Six flat copper coils have to become one stiff, insulated blade for a linear motor. Sixty blades a year.

Each coil is 138 x 54 x 9 mm. They lie side by side at 56 mm pitch, glued to a 1 mm glass-epoxy sheet, 340 x 146 mm. The sheet's long edge meets an aluminium bar, and the coils end 6 mm short of it. Across that gap a 1.6 mm circuit board, 310 mm long, joins them and runs on to the floor of the bar's groove; its 36 mm wide tab leaves through a port in the bar, 44 mm wide and 7 high. Three temperature sensors sit inside coil eyes, their wires 0.6 mm above the copper.

The bar has a groove facing the coils, 318 mm long, 7 high and 13 deep, with closed ends. Twelve 1 mm nozzles for cooling air open in the same face, six of them 6.8 mm above the groove's middle and six 6.8 mm below. Thrust of up to 2,830 N must pass into it. The blade moves in a 14 mm slot between magnets and needs at least 0.7 mm of air on both sides. The supply is 330 V and the copper may reach 125 °C.

The material has to insulate, fill round the windings and carry thrust, so the blade is epoxy cast under vacuum, which draws air out of the gaps between parts.

On top of the 1 mm sheet the casting is 11 mm thick. That puts 2 mm of epoxy over the copper and still 1.4 mm over the sensor wires. The whole blade is then 12 mm, with 1 mm of air on each side of the slot. More cover would insulate better, but it would eat into that air.

The outline follows the sheet and leaves 3 mm beyond the end coils and 2 mm beyond their outer edge.

The same pour fills the bar's groove, forming a tongue 13 mm deep with round ends. The board runs through its middle, with 2.7 mm of epoxy above and below but none between the board's edge and the groove's floor, so the board's copper has to stop 2 mm short of that edge. The tongue bears against the closed ends, so the direct push doesn't depend on adhesion. The turning effect does: the thrust acts at the coils' middle, 81.5 mm from the groove's, and 2,830 N x 81.5 mm = 231 N·m tries to swing the blade out of the groove. On the tongue's two flat faces that is 6 x 231,000 / (2 x 13 x 318²) = 0.5 MPa at the ends. Epoxy holds that easily on clean, rough aluminium, so the groove must be roughened and degreased before the pour. The epoxy also fills the port round the board's tab. For the pour, the port is dammed at the bar's back and the air nozzles are plugged, as the upper ones start only 0.3 mm above the epoxy. The blade's faces are plain and flat, and it lifts straight out of an open mould.

The part in CadQuery (millimetres):

```python
"""Coil potting. The blade: epoxy cast round the coils and into the bar.

Drawn at its place in the motor: thrust along y, the blade's middle at y = -21, the bar's face at x = 80, the top of the 1 mm sheet at z = 37.
"""

import cadquery as cq


def row(n, pitch):
    """n places about zero."""
    return [(k - (n - 1) / 2) * pitch for k in range(n)]


FLOOR_Z = 16
POLE = 42
MOTOR_X = 5
YOKE_T = 12
SPACER_H = 28
MOTOR_Z = FLOOR_Z + YOKE_T + SPACER_H / 2
BLADE_X, BLADE_Y, BLADE_L, BLADE_T, CARRIER_T = -66, -21, 340, 12, 1
BLADE_Z = MOTOR_Z - BLADE_T / 2
COIL_YS = [BLADE_Y + y for y in row(6, POLE * 4 / 3)]
COIL_L, COIL_W, COIL_T, COIL_BUILD, EYE_R = 138, 54, 9, 21, 3
NOSE_X, COIL_Z = MOTOR_X + COIL_L / 2, BLADE_Z + CARRIER_T + COIL_T / 2
BAR_X = 80
BAR_W = 30
TONGUE_W, TONGUE_L, TONGUE_T = 13, 318, 7
BOARD_T, LINK_W, LINK_L = 1.6, BAR_X + TONGUE_W - NOSE_X, 310
TAB_X, TAB_Y, TAB_W, PORT_W = 132, -13, 36, 44
LINK_AT = (NOSE_X, BLADE_Y, MOTOR_Z - BOARD_T / 2)
SENSOR_X, SENSOR_L, SENSOR_W, SENSOR_H, SENSOR_WIRE = 44, 8, 3, 3, 0.6
SENSOR_YS = [y + (COIL_W - SENSOR_W) / 2 - COIL_BUILD for y in COIL_YS[2:5]]
SENSOR_Z, PAD_X, PAD_D, PAD_PITCH = COIL_Z + COIL_T / 2, NOSE_X + 1.8, 2, 3.5
UP = (True, True, False)
FROM_X = (False, True, False)


def make_coil():
    eye = (
        cq.Workplane("XY")
        .box(COIL_L - 2 * COIL_BUILD, COIL_W - 2 * COIL_BUILD, COIL_T)
        .edges("|Z")
        .fillet(EYE_R)
    )
    return (
        cq.Workplane("XY")
        .box(COIL_L, COIL_W, COIL_T)
        .edges("|Z")
        .fillet(EYE_R + COIL_BUILD)
        .cut(eye)
    )


def make_link_board():
    """Joins the coils in star, and them and the thermistors to the terminal on its tab."""
    tab = cq.Workplane("XY", origin=(0, TAB_Y - BLADE_Y, 0)).box(TAB_X - NOSE_X, TAB_W, BOARD_T, centered=FROM_X)
    return cq.Workplane("XY").box(LINK_W, LINK_L, BOARD_T, centered=FROM_X).union(tab)


def bar_hollow():
    """The bar's hollow: a groove whose closed ends take the thrust, and a port for the link board's tab."""
    groove, port = [
        cq.Workplane("YZ", origin=(BAR_X, y, MOTOR_Z)).slot2D(length, TONGUE_T).extrude(depth)
        for y, length, depth in ((BLADE_Y, TONGUE_L, TONGUE_W), (TAB_Y, PORT_W, BAR_W))
    ]
    return groove.union(port)


def make_thermistor():
    """The bead hangs under z = 0; its twin wire crosses the coil and parts to two pads of the link board."""
    reach, drop = PAD_X - SENSOR_X, SENSOR_Z - MOTOR_Z - BOARD_T / 2
    bead = cq.Workplane("XY", origin=(0, 0, -SENSOR_H)).box(SENSOR_L, SENSOR_W, SENSOR_H, centered=UP)
    wire = cq.Workplane("XY").box(reach, 2 * SENSOR_WIRE, SENSOR_WIRE, centered=FROM_X)
    foot = cq.Workplane("XY", origin=(reach, 0, -drop))
    leg = foot.box(SENSOR_WIRE, 2 * SENSOR_WIRE, drop + SENSOR_WIRE, centered=UP)
    pads = foot.box(PAD_D, PAD_PITCH + PAD_D, SENSOR_WIRE, centered=UP)
    return bead.union(wire).union(leg).union(pads)


coil, thermistor, board, tongue = make_coil(), make_thermistor(), make_link_board(), bar_hollow()
blade = (
    cq.Workplane("XY", origin=(BLADE_X, BLADE_Y, BLADE_Z + CARRIER_T))
    .box(BAR_X - BLADE_X, BLADE_L, BLADE_T - CARRIER_T, centered=FROM_X)
    .union(tongue)
)
for y in COIL_YS:
    blade = blade.cut(coil.translate((MOTOR_X, y, COIL_Z)))
for y in SENSOR_YS:
    blade = blade.cut(thermistor.translate((SENSOR_X, y, SENSOR_Z)))
blade = blade.cut(board.translate(LINK_AT))

result = blade
```
